A free-running track wheel for the bridge and carriage of an arcade crane.

- Track: chromed steel rod, 12 mm, under the wheel. The wheel's axis must run 19 mm above the rod's axis.
- Axle: a fixed steel stud, 7.92 mm across, with 14.3 mm between its shoulder and a retaining clip.
- Load up to 20 N, at 175 mm/s, with frequent reversals.
- The wheel must guide itself sideways on the rod.
- No oil: rubber drive tyres run on the same rod.
- A knotted cord turns nearby, so the wheel may not exceed 34 mm across.
- Four in each machine, 1,200 a year.

Dry running on a steel stud points to acetal, which needs no separate bush. Pressure in the bore is 20 / (8 x 14) = 0.18 MPa, very light. At 1,200 a year, turning and reaming from rod needs no mould.

- The groove's bottom is 26 mm across: 13 mm plus the rod's 6 mm gives the 19 mm asked for.
- The groove's radius is 6.3 mm, slightly more than the rod's 6 mm. The wheel rolls on the bottom and does not rub on its flanks.
- The rim is 32 mm across, so the groove is 3 mm deep and guides the wheel on both sides.
- The width of 14 mm leaves 0.3 mm of end play on the stud and about 1.6 mm of rim beside the groove.
- The 8 mm bore has 0.08 mm of play. Edges are chamfered 0.4 mm.

The model, in CadQuery:

```python
"""Idler wheel."""

import cadquery as cq

ROD_D = 12
SHAFT_D = 8
WHEEL_D = 32
WHEEL_ROOT = 26
WHEEL_W = 14
RIDE = (WHEEL_ROOT + ROD_D) / 2

IDLER_TREAD = (RIDE + 0.3, ROD_D / 2 + 0.3)


def tread(centre, radius):
    return (
        cq.Workplane("XZ")
        .moveTo(centre, 0)
        .circle(radius)
        .revolve(360, (0, 0, 0), (0, 1, 0))
    )


wheel = (
    cq.Workplane("XY", origin=(0, 0, -WHEEL_W / 2))
    .circle(WHEEL_D / 2)
    .circle(SHAFT_D / 2)
    .extrude(WHEEL_W)
    .faces("|Z")
    .edges()
    .chamfer(0.4)
    .cut(tread(*IDLER_TREAD))
)

result = wheel
```
